The throwing wheels of a ball launcher need a hub: four per machine, 12,000 a year. A soft tyre, 86 mm across and 18 mm wide, will be moulded onto it. The tyre wants at least 6 mm of soft material under its tread and must not creep off at 10,000 rpm.

Heights are from the wheel's middle plane, positive toward the motor. The hub is pressed onto a knurled brass seat, 8 mm across, from −5 to +6, and stops at a shoulder there. Ribs of the motor's mounting begin at +10.5, and a guard stands at −13.

Peak torque is 0.08 N·m. Each ball presses on the tread with about 28 N, up to 90 times a minute. The wheel must run true without a balancing step. Room temperature, dry.

The hub must be light, true and strong enough for 10,000 rpm. Moulded nylon with 30% glass does that, and a suitable soft grade bonds to it.

The rim is 72 mm across, so the tread has 7 mm of tyre, and 2.5 mm thick by 15 mm wide. Rim and tyre weigh about 0.22 kg per metre of circumference. At 38.7 m/s that gives a hoop pull of 330 N over 37 mm², or 9 MPa.

The rim is 3 mm narrower than the tyre, so the tyre wraps both edges. It also closes on itself through 18 holes of 2.4 mm beside the rim. It is held by shape as well as by bond.

A 2.5 mm web lies on the side away from the motor, with six thin ribs from the boss to the rim. The boss runs from −5.5 to +6. Its bore is moulded small, then reamed to 7.96 mm with the part held by its rim, so the wheel runs true.

The part in CadQuery (millimetres):

```python
"""Wheel hub."""

from math import radians, tan
import cadquery as cq

WALL = 2.5
DRAFT = 1
PIN_DRAFT = 0.6
FILLET = 1.2
WHEEL_W = 18
HUB_FACE, HUB_DISH = -5.5, 15
HUB_BORE = 7.96  # reamed true to the rim, and pressed onto the arbor's knurl
RIM_R, TYRE_R, TYRE_LIP, TYRE_KEYS = (33.5, 36), 30.5, 1.5, (32.1, 2.4, 18)  # the keys: radius, diameter, number
ARBOR_Z = (-5, 6, 14)


def slope(angle):
    return tan(radians(angle))


def outline(*corners):
    """A polygon; a corner's third number is its radius."""
    points = [corner[:2] for corner in corners]
    sketch = cq.Sketch().polygon(points + points[:1])
    for corner in corners:
        if len(corner) > 2:
            nearest = cq.selectors.NearestToPointSelector((*corner[:2], 0))
            sketch = sketch.reset().vertices(nearest).fillet(corner[2])
    return sketch.reset()


def spokes(a, b, width, start, end, lean=0):
    """Six radial ribs with round ends, centred at radii a and b; they narrow toward the end by a draft of lean degrees."""
    return (
        cq.Workplane("XY", origin=(0, 0, start))
        .polarArray((a + b) / 2, 0, 360, 6)
        .slot2D(b - a + width, width)
        .extrude(end - start, taper=lean)
    )


def wheel_hub_blank():
    """The hub as it is moulded; its bore is cored small."""
    half, (inner, outer), top, bore = WHEEL_W / 2, RIM_R, ARBOR_Z[1], HUB_BORE / 2
    inside, edge = WALL - half, half - TYRE_LIP
    radius, d, keys = TYRE_KEYS
    section = outline(
        (bore - 0.5, HUB_FACE), (HUB_DISH - 1.5, HUB_FACE, FILLET), (HUB_DISH, -half), (TYRE_R - 0.1, -half),
        (TYRE_R, -edge), (outer - 0.2, -edge), (outer, edge), (inner + 0.2, edge),
        (inner, WALL - edge, FILLET), (TYRE_R - 1, WALL - edge), (TYRE_R - 2.5, inside, FILLET),
        (HUB_DISH + 1.8, inside, FILLET), (HUB_DISH + 0.3, HUB_FACE + WALL),
        (bore + 2.8, HUB_FACE + WALL, FILLET), (bore + 2.6, top), (bore + 0.5, top), (bore - 0.3, top - 0.8),
    )
    depth = WALL + FILLET
    key = cq.Solid.makeCone(d / 2, d / 2 + depth * slope(DRAFT), depth, cq.Vector(0, 0, -edge), cq.Vector(0, 0, 1))
    key_holes = (
        cq.Workplane("XY")
        .polarArray(radius, 180 / keys, 360, keys)
        .eachpoint(lambda loc: key.moved(loc))
    )
    return (
        cq.Workplane("XZ")
        .placeSketch(section)
        .revolve(360, (0, 0, 0), (0, 1, 0))
        .union(spokes(bore + 2, inner + 0.6, 1.6, HUB_FACE + 0.5, 2, PIN_DRAFT))
        .union(spokes(HUB_DISH + 1, TYRE_R - 1.2, 1.6, inside - 0.5, HUB_FACE + 0.5))
        .cut(key_holes)
    )


def make_wheel_hub():
    bore = cq.Workplane("XY", origin=(0, 0, HUB_FACE)).circle(HUB_BORE / 2).extrude(ARBOR_Z[1] - HUB_FACE)
    return wheel_hub_blank().cut(bore)


result = make_wheel_hub()
```
